Design a small sprocket for a cable chain: two 1.27 mm cables joined by 1.27 mm rungs at 3.7465 mm pitch. One turn must move the chain by 18 pitches.

It sits on a motor shaft of 6 mm diameter, against a shoulder that is our zero; distances run outwards. The chain's centre plane is at 2.35 mm. The shaft has two flats at a right angle, 0.8 mm deep and 4 mm long, centred at 7.9 mm, and it ends at 15.1 mm. Behind the shoulder are only 3.3 mm to the motor's nose.

The chain pulls with up to 150 N and the shaft delivers 1.1 N m in both directions. It must come off without opening the motor, and pass through the host's 38.1 mm hole. It runs indoors, without a cover. 20,000 a year.

Eighteen teeth at this pitch put the rungs on a circle of 3.7465 / sin 10° = 21.58 mm. Less one rung, the root is 20.3 mm, with seats of R0.7 for rungs of R0.635.

The cables need support too. A disc of 20.2 mm stands on each side of the teeth, so a 1.27 mm cable rides close to the pitch circle. The teeth are 1.5 mm wide and narrow to 0.7 mm at the tip, to find their way between the cables.

With 3.3 mm behind the shoulder, the hub can only point outwards. It is 9.8 mm across, with two M2.5 set screws on the shaft's flats. At 800 N each, friction holds about 1.0 N m and the flats take the rest. The thread is only some 1.6 mm long, so the hub wants steel.

Stainless 303 needs no plating that the chain would wear off. Discs, hub and bore are turned from bar, then the teeth are milled.

The part in build123d (millimetres):

```python
"""Sprocket. z = 0 is the hub's outer end and z runs toward the motor; the shaft's shoulder is at z = 10.4."""

from math import dist, pi, radians, sin, tan
from build123d import *

LEAD_IN = 0.3
END_D = 6
CHAIN_PITCH, RUNG_D = 0.1475 * 25.4, 1.27
SPROCKET_TEETH = 18
TIP_D = 23.5
PITCH_D = CHAIN_PITCH / sin(pi / SPROCKET_TEETH)
ROOT_D = PITCH_D - RUNG_D
TOOTH_W, TOOTH_TIP_W, TOOTH_TAPER_H, SEAT_R, FLANK = 1.5, 0.7, 1, 0.7, 35
DISC_D, DISC_T, HUB_D, HUB_L = 20.2, 1.6, 9.8, 5.7
TEETH_Z = HUB_L + DISC_T
SPROCKET_L = TEETH_Z + TOOTH_W + DISC_T
SET_D = 2.5
SET_Z = 2.5
SET_ANGLES = (0, 90)
SET_SINK_D, EDGE = 3, 0.2


def outline(points, plane=Plane.XY):
    """A face through points (x, y) or (x, y, corner radius)."""
    if sum(a[0] * b[1] - b[0] * a[1] for a, b in zip(points, points[1:] + points[:1])) < 0:
        points = points[::-1]
    with BuildSketch() as sketch:
        Polygon(*[p[:2] for p in points], align=None)
        for radius in sorted({p[2] for p in points if p[2:]}):
            corners = [p[:2] for p in points if p[2:] == (radius,)]
            fillet([v for v in sketch.vertices() if any(dist((v.X, v.Y), c) < 1e-6 for c in corners)], radius)
    return plane * sketch.sketch


def section(points):
    """A half section (radius, z) to revolve."""
    return outline(points, Plane.XZ)


def level(z):
    return Plane.XY.offset(z)


def lean(height, angle):
    return height * tan(radians(angle))


def sprocket_gap():
    centre = ROOT_D / 2 + SEAT_R
    vertex, mouth = centre - SEAT_R / sin(radians(FLANK)), TIP_D / 2 + 0.3
    return [(vertex, 0, SEAT_R), (mouth, -lean(mouth - vertex, FLANK)), (mouth, lean(mouth - vertex, FLANK))]


def sprocket_profile():
    """(radius, z) from the hub's end to the face toward the motor."""
    hub, disc, tip, side = HUB_D / 2, DISC_D / 2, TIP_D / 2, (TOOTH_W - TOOTH_TIP_W) / 2
    front = [(disc - EDGE, HUB_L), (disc, HUB_L + EDGE), (disc, TEETH_Z), (tip - TOOTH_TAPER_H, TEETH_Z), (tip, TEETH_Z + side)]
    return [(hub - EDGE, 0), (hub, EDGE), (hub, HUB_L), *front, *[(r, HUB_L + SPROCKET_L - z) for r, z in reversed(front)]]


def bore_profile(z0, z1):
    return [(END_D / 2 + LEAD_IN, z1), (END_D / 2, z1 - LEAD_IN), (END_D / 2, z0 + LEAD_IN), (END_D / 2 + LEAD_IN, z0)]


def set_screw_hole(hub_d):
    """Along x from the axis, countersunk where it leaves the hub."""
    with BuildPart() as hole:
        mouth = [(hub_d / 2 - (SET_SINK_D - SET_D) / 2, SET_D / 2), (hub_d / 2 + EDGE, SET_SINK_D / 2 + EDGE), (hub_d / 2 + EDGE, 0)]
        revolve(outline([(0, 0), (0, SET_D / 2), *mouth]), Axis.X)
    return hole.part


hole = set_screw_hole(HUB_D)
with BuildPart() as sprocket:
    revolve(section(sprocket_profile() + bore_profile(0, SPROCKET_L)), Axis.Z)
    with BuildSketch(level(TEETH_Z)):
        with PolarLocations(0, SPROCKET_TEETH):
            add(outline(sprocket_gap()))
    extrude(amount=TOOTH_W, mode=Mode.SUBTRACT)
    with Locations(*[Rot(0, 0, angle) * Pos(0, 0, SET_Z) for angle in SET_ANGLES]):
        add(hole, mode=Mode.SUBTRACT)

result = sprocket.part
```
